Two side plates hold a robot hand's finger pins between them. This is the rear one. x = 0 is the middle of the hand, and z is measured down from the tool face.

- Four 5 mm steel pins at z = 78: finger pivots at x = ±30, cord rollers at x = ±10. They must sit tight. Cords pull a pin with up to 840 N.
- Mount: M3 threads at x = ±28, z = 17. Nothing may rise above z = 11.
- Plastic body in front: holes for 2.9 mm tapping screws at x = ±35, z = 25.
- A servo, 61 x 40 mm, passes through the plate, from x = -30 to 31 and z = 27 to 67.
- The fingers swing from 8° below sideways to 13° past straight down, toward the middle of the hand. More than 11.5 mm from their pivot they are wide enough to hit the plate.
- The hand counts toward the arm's payload. Five a year.

It is a flat plate with holes, so I cut it by laser from 3 mm 6061 and ream the pin holes in a jig. At 4.98 mm they grip the pins. Even if one plate took all of the 840 N, the pressure would be 840/(5 x 3) = 56 MPa.

The outline is 78 mm wide and runs from z = 11 to 86. The pivot holes keep 5.5 mm of metal below them, and the fingers still pass. The lower corners need their 8 mm radius: square ones would lie 12 mm from the pivot, and the finger's broad part would strike them as it closes.

The window for the servo is 62 x 41 mm, half a millimetre clear on each side. It leaves strips of 7.5 and 8.5 mm at the edges, and takes away weight where little load runs. Clearance holes at the top take the mount's M3 screws and the body's tapping screws. The plate is anodised blue.

The part in build123d (millimetres):

```python
"""Gripper back plate, drawn flat: y = 0 is the tool face and y points up, so the brief's z = 78 is y = -78 here. z = 0 is the plate's rear face."""

from build123d import *

SEAT = 0.01  # interference of the bearing seat in the front plate; the back plate has none
CLEAR = {2.5: 2.9, 3: 3.4, 4: 4.5, 5: 5.5, 6: 6.6}
GRIP_W = 78
GRIP_T = 3
GRIP_TOP = -11
GRIP_BOTTOM = -86
LUG_X = 28
LUG_Z = -17
PIVOT_X, IDLER_X, PIVOT_Z, PIVOT_D = 30, 10, -78, 5
SPOOL_AT = (-17, -47)
SERVO = (61, 41, 40)
SERVO_END = 13
FRAME_SCREWS = [(s * 35, -25) for s in (-1, 1)]
DOWN = (Align.CENTER, Align.CENTER, Align.MAX)


def drill(places, d, depth):
    with Locations(*places):
        Cylinder(d / 2, depth, align=DOWN, mode=Mode.SUBTRACT)


GRIP_PINS = [(s * x, PIVOT_Z) for s in (-1, 1) for x in (PIVOT_X, IDLER_X)]
SERVO_X = (SPOOL_AT[0] - SERVO_END, SPOOL_AT[0] - SERVO_END + SERVO[0])
front = False

with BuildPart() as plate:
    with BuildSketch() as outline:
        with Locations((0, (GRIP_TOP + GRIP_BOTTOM) / 2)):
            Rectangle(GRIP_W, GRIP_TOP - GRIP_BOTTOM)
        fillet(outline.vertices().group_by(Axis.Y)[0], 8)
        fillet(outline.vertices().group_by(Axis.Y)[-1], 2)
        if not front:
            with Locations((sum(SERVO_X) / 2, SPOOL_AT[1])):
                RectangleRounded(SERVO[0] + 1, SERVO[2] + 1, 3, mode=Mode.SUBTRACT)
    extrude(amount=GRIP_T)
    drill([Pos(*at, GRIP_T) for at in GRIP_PINS], PIVOT_D - 0.02, GRIP_T)
    drill([Pos(s * LUG_X, LUG_Z, GRIP_T) for s in (-1, 1)], CLEAR[3], GRIP_T)
    if front:
        drill([Pos(*SPOOL_AT, GRIP_T)], 13 - SEAT, GRIP_T)  # bearing 695
    else:
        drill([Pos(*at, GRIP_T) for at in FRAME_SCREWS], 3.2, GRIP_T)

result = plate.part
```
